A training frame stands on the floor on four points. Two of them are the open ends of steel tubes, 25 mm outside and 22.2 mm bore, and they need feet.

The tube does not stand square: its axis leans 30° from the vertical. With a user pressing on the frame, each of these ends carries about 360 N. The steel rim must never reach the floor, and the foot should not slip or mark a wooden floor. The bore is free for 25 mm from the end, where a bolt crosses the tube soon after.

When the frame hangs in a doorway the same ends point up, so the foot must also close the tube and stay in by itself. Quantity: 200,000 a year, two to a frame.

Because the tube leans, a flat foot would stand on its edge. This one is a dome, 31 mm across and 7 mm high. Its curve runs from 14° to 43° off the axis, so a floor at 30° always meets it on the round. About 3 mm of rubber is left between the tube's lower rim and the floor.

TPE grips without marking and moulds in one shot. The head sits on the tube's end, so the load goes into the steel and not into the plug.

The shank is 22 mm long and 22 mm across, inside the free depth. It is cored to a wall of about 1.8 mm, to avoid a thick lump. Twelve lengthwise ribs, up to 0.7 mm beyond the bore's radius, hold it in the tube and draw straight out of the mould.

The part in OpenSCAD (millimetres):

```openscad
// Foot.

$fn = 96;

TUBE_D = 25;
ARM_WALL = 1.4;
ARM_BORE = TUBE_D - 2 * ARM_WALL;
FOOT = [31, 7];
CAP_RIM = 1.5;
DIMPLE_D = 11;
DIMPLE_DEEP = 1;
CAP_WALL = 2.4;
FOOT_SHANK = 22;
SHANK_PLAY = 0.2;
SHANK_WALL = 1.8;
// half-round ribs along the shank, which stand beyond the tube's bore
BEADS = 12;
BEAD_R = 1;
BEAD_LEAD = 3;
BEAD_SQUEEZE = 0.7;
RIB_DRAFT = 0.5;

ARC_STEPS = 24;
EPS = 0.01;

// A dome on a ribbed shank, along z; the tube ends at z = 0.
module plug(d, h, tube_bore, length) {
    rim = d / 2;
    dimple = DIMPLE_D / 2;
    shank = (tube_bore - SHANK_PLAY) / 2;
    crest = tube_bore / 2 + BEAD_SQUEEZE;
    centre = (pow(dimple, 2) + pow(h, 2) - pow(rim, 2) - pow(CAP_RIM, 2)) / (2 * (h - CAP_RIM));
    dome = norm([dimple, h - centre]);
    tip = shank - length * tan(RIB_DRAFT);
    roof = h - DIMPLE_DEEP - CAP_WALL;
    from = atan2(h - centre, dimple);
    to = atan2(CAP_RIM - centre, rim);

    module cap() {
        rotate_extrude()
            polygon(concat(
                [[rim, CAP_RIM], [rim, 0], [shank, 0], [tip, -length],
                 [shank - SHANK_WALL, -length], [tip - SHANK_WALL, roof],
                 [0, roof], [0, h - DIMPLE_DEEP], [dimple - 0.3, h - DIMPLE_DEEP], [dimple, h]],
                [for (i = [1 : ARC_STEPS - 1])
                    let (a = from + (to - from) * i / ARC_STEPS)
                    [dome * cos(a), centre + dome * sin(a)]]
            ));
    }

    // reaches into the cap by EPS
    module bead() {
        rotate_extrude()
            polygon([[0, EPS], [BEAD_R, EPS], [BEAD_R, 0],
                     [BEAD_R - shank + tip, BEAD_LEAD - length],
                     [BEAD_R - BEAD_SQUEEZE, -length], [0, -length]]);
    }

    union() {
        cap();
        for (i = [0 : BEADS - 1])
            rotate([0, 0, i * 360 / BEADS])
                translate([crest - BEAD_R, 0, 0])
                    bead();
    }
}

plug(FOOT[0], FOOT[1], ARM_BORE, FOOT_SHANK);
```
